Front half of a ring cover round an indoor robot; a matching rear half closes it. It hides electronics and holds six ultrasonic heads. 300 a year.

Datum: the robot's axis and the floor; front is −y.
- It rests on a plate 430 mm across, top at 267 mm, with M4 threads at (±182, −25) and (0, −163).
- Heads 12 mm across, in rubber collars for 15 mm holes, stand square to the wall at 232 and 251 mm height, straight ahead and 43° to each side.
- A lidar looks out below 212 mm; keep that clear.
- Two posts, 24 mm across at radius 214, 35° either side of the front, stand from 216 to 228 mm height and can back the lower edge against kicks.
- Frame profiles reach x ±146 between y −49 and −70. A drip tray reaches x ±125, y −147.
- The half slides out forward, under shells that start at 270.3 mm.
- Outside limit: 480 mm across.

A large thin cover at 300 a year suits vacuum forming. I use ABS with a 3 mm nominal wall in a hollow tool, which gives the outside the true size. The matching rear half can come from the same tool.

The ring is 460 mm across at its lower edge, 212 mm up, and its top reaches 270 mm. The wall leans in 1.5° so that it leaves the tool, and the top edge is rounded to 6 mm. At the backing posts the wall stands about 0.6 mm clear, so a kick soon finds support.

The top is routed out 283 mm wide for the tray. Near the joint the opening widens to 300 mm and runs out at the rear edge, so the half slides forward past the profiles. The cut edge stops 0.3 mm short of the joint. Three 4.5 mm holes take the screws. The six 15 mm holes are drilled in a jig, square to the leaning wall.

CAD program (CadQuery, mm):

```python
"""Sonar ring."""

import math
import cadquery as cq

WALL, DRAFT, COVER_R = 3, 1.5, 6  # formed ABS: wall, draft, edge radius
SLOT_TOP = 212
RING_D, RING_Z = 460, 270
RING_OPEN, RING_NOTCH = (283, 310, 20), (300, 150, 6)  # width, length, corner radius
RING_BAY, RING_BAY_Y = (164, 42, 6), 150  # round the drip tray's bay
SONAR_ANGLES = (-43, 0, 43)
SONAR_ZS = (232, 251)
SONAR_HOLE = 15
REAR_SONAR_ANGLE, DOCK_EYE_ANGLES, DOCK_EYE_Z = 180, (168, 192), 241  # for backing onto the dock
SEAM = 0.3  # each cover stands this far back from the joint with its neighbour
FOOT_PIN_X = 182
FOOT_PIN_Y = 25
PLATE_T = 4
RING_SCREW_Y = 163
CLEAR = {3: 3.4, 4: 4.5, 5: 5.5, 6: 6.6}  # clearance holes by thread
FRAME_TOP = RING_Z - WALL
FRAME_Z = FRAME_TOP - PLATE_T
FRONT = (0, -1, 0)
CORNERS = ((1, 1), (-1, 1), (-1, -1), (1, -1))


def tan(degrees):
    return math.tan(math.radians(degrees))


def four(x, y):
    return [(sx * x, sy * y) for sx, sy in CORNERS]


def on_ring(angle, z):
    """A place on the sonar ring's wall, so many degrees from the front."""
    point = (0, -RING_D / 2 + (z - SLOT_TOP) * tan(DRAFT), z)
    return (
        cq.Location((0, 0, 0), (0, 0, 1), angle)
        * cq.Location(cq.Plane(origin=point, xDir=(1, 0, 0), normal=FRONT))
        * cq.Location((0, 0, 0), (1, 0, 0), -DRAFT)
    )


SONARS = [on_ring(angle, z) for angle in (*SONAR_ANGLES, REAR_SONAR_ANGLE) for z in SONAR_ZS]
DOCK_EYES = [on_ring(angle, DOCK_EYE_Z) for angle in DOCK_EYE_ANGLES]
RING_HEADS = SONARS + DOCK_EYES
RING_HOLES = four(FOOT_PIN_X, FOOT_PIN_Y) + [(0, -RING_SCREW_Y)]


def slab(outline, z0, z1, at=(0, 0)):
    """A rectangle (width, length, corner radius) from z0 to z1."""
    width, length, radius = outline
    return (
        cq.Workplane("XY", origin=(*at, z0))
        .rect(width, length)
        .extrude(z1 - z0)
        .edges("|Z")
        .fillet(radius)
    )


def drum(d, z0, z1, radius, off=0):
    top = z1 - off
    return (
        cq.Workplane("XZ")
        .polyline([(0, z0), (d / 2 - off, z0), (d / 2 - off - (top - z0) * tan(DRAFT), top), (0, top)])
        .close()
        .revolve(360, (0, 0, 0), (0, 1, 0))
        .faces(">Z")
        .edges()
        .fillet(radius - off)
    )


def ring_body(off=0):
    return drum(RING_D, SLOT_TOP, RING_Z, COVER_R, off)


ring = (
    ring_body()
    .cut(ring_body(WALL))
    .cut(slab(RING_OPEN, FRAME_Z, RING_Z + 1))
    .cut(slab(RING_NOTCH, FRAME_Z, RING_Z + 1))
    .cut(slab(RING_BAY, FRAME_Z, RING_Z + 1, (0, RING_BAY_Y)))
    .cut(
        cq.Workplane("XY", origin=(0, 0, FRAME_Z))
        .pushPoints(RING_HOLES)
        .circle(CLEAR[4] / 2)
        .extrude(RING_Z + 1 - FRAME_Z)
    )
)

head = cq.Workplane("XY").cylinder(4 * WALL, SONAR_HOLE / 2).val()
for place in RING_HEADS:
    ring = ring.cut(cq.Workplane(obj=head.moved(place)))

rear = cq.Workplane("XY", origin=(0, -SEAM, 0)).box(
    2 * RING_D, RING_D, 2 * RING_Z, centered=(True, False, False)
)

result = ring.cut(rear)
```
